We need a bracket that holds a 0.7 kg floodlight ahead of a sewer crawler's camera mount, 40 a year. It rests on the mount's flat top. Measured from that top's front edge, M6 threads lie 9 and 29 mm back on the centre line, and a cable gland 17 mm across stands at 52. The lamp's flat base sits level, from 46 to 93 mm ahead, with two M5 threads 56 mm ahead and 14 mm to either side. Knocks on the pipe wall can reach five times the lamp's weight, 35 N, about 68 mm ahead of the edge. It is hosed down daily.

Both seats are level and face each other through the bracket's thickness, so a flat plate is enough. It is 6061-T6, 113 × 42 × 6 mm, milled from plate and anodised.

The knock bends it where it leaves the mount: 35 × 0.068 = 2.4 N·m on a 42 × 6 section is 9 MPa. The lamp's end moves about 0.1 mm, so the light doesn't shake in the picture.

At 42 mm wide, the plate keeps 4 mm of metal outside the lamp's screw holes. To the rear it ends 39 mm behind the edge, which leaves about 4.5 mm to the gland. The front end reaches 74 mm, well under the lamp, with 8 mm corner radii.

All four holes are plain clearance holes. The lamp is screwed on from below first, then the bracket from above.

The model, in CadQuery:

```python
"""Lamp arm. Forward is -y; the mount's front edge lies at y = 6, and its flat top at z = 0."""

import cadquery as cq

CLEAR = {2: 2.4, 2.5: 2.9, 3: 3.4, 4: 4.5, 5: 5.5, 6: 6.6, 8: 9}
LAMP_ARM_Y = (15, 35)
LAMP_Y = -80
LAMP_ARM_T = 6
LAMP_FEET = [(-14, -30), (14, -30)]

feet = [(x, LAMP_Y - z) for x, z in LAMP_FEET]
part = (
    cq.Workplane("XY")
    .polyline([(-21, LAMP_Y + 12), (21, LAMP_Y + 12), (21, 45), (-21, 45)])
    .close()
    .extrude(LAMP_ARM_T)
    .edges("|Z and <Y")
    .fillet(8)
    .edges("|Z and >Y")
    .fillet(5)
    .faces(">Z")
    .workplane(origin=(0, 0, 0))
    .pushPoints([(0, y) for y in LAMP_ARM_Y])
    .hole(CLEAR[6])
    .pushPoints(feet)
    .hole(CLEAR[5])
)

result = part
```
